The tool head of a roll manipulator is a welded portal that hangs from one round neck. This part takes the neck's load into the portal.

Datum: the neck's axis and this part's upper face; 0 degrees points forward.
- Neck: a foot 180 mm across lies on top, with eight M12 threads on a 145 mm circle, the first at 22.5 degrees. Screws enter from below.
- Front and rear plates of the portal: inner faces 100.6 mm ahead and 148.6 mm behind.
- Two side plates, 6.35 mm thick with inner faces 100 mm to each side, end underneath and hang from it.
- Two brake screws above, at radius 78 mm and at 1 and 44 degrees, are driven from below by a key up to 10 mm thick.
- Water must not collect in the hollow neck.
- Load: 3.2 kN and 1 kN m from any side. Volume: 40 a year.

Everything that hangs on the neck goes through eight screws. The worst carries 4 x 1,000 / (8 x 0.145) = 3.4 kN from bending and 0.4 from the weight, little for an M12. The plate has to spread that to its four edges, so it is 12.7 mm S355, thicker than the walls it is welded to.

It is 249.3 mm long, just filling the space between front and rear plates, and 210 wide. So it covers most of both side plates' upper edges and stops 1.4 mm short of their outer faces. The side plates hang from it, so their welds are pulled. A fillet on that narrow step would have a throat of only 1 mm, so the weld that carries runs underneath, in the corner with each side plate's inner face.

The neck's axis isn't in the middle of the plate but 24 mm forward of it, and the hole pattern follows the axis: eight of 13.5 mm, two of 11 for the brake key, and one of 24 in the centre as a drain. All are clearance holes, so the laser cuts them and nothing needs machining after welding.

The part in CadQuery (millimetres):

```python
"""Crown. The origin is on the neck's axis at the lower face, x forward and z up; the brief's datum, the upper face, is at z = 12.7."""

import cadquery as cq

T6 = 6.35
T13 = 12.7
CLEAR = {10: 11, 12: 13.5}  # ISO 273 clearance holes
PAD_R = 101  # from the axis to the brake pads
BRAKE_GRID = 56.5  # ISO 21287
CROWN_DRAIN = 24
NECK_PCD = 145
NECK_BOLTS = 8
NECK_BRAKE = 22.5
BEAM_REAR = -155
BEAM_FRONT = 107
CROWN_HALF = 105
BEAM_L = BEAM_FRONT - BEAM_REAR - 2 * T6

BEAM_IN = (BEAM_REAR + T6, BEAM_FRONT - T6)  # between the gables

# Under the two inner screws of the brake, on a carrying plate that is turned by NECK_BRAKE
driver_ways = [(PAD_R - BRAKE_GRID / 2, y) for y in (-BRAKE_GRID / 2, BRAKE_GRID / 2)]

crown = (
    cq.Workplane("XY", origin=(sum(BEAM_IN) / 2, 0, 0))
    .box(BEAM_L, 2 * CROWN_HALF, T13, centered=(True, True, False))
    .faces(">Z")
    .workplane(origin=(0, 0, T13))
    .polarArray(NECK_PCD / 2, 22.5, 360, NECK_BOLTS)
    .hole(CLEAR[12])
    .pushPoints([(0, 0)])
    .hole(CROWN_DRAIN)
    .transformed(rotate=(0, 0, NECK_BRAKE))
    .pushPoints(driver_ways)
    .hole(CLEAR[10])
)

result = crown
```
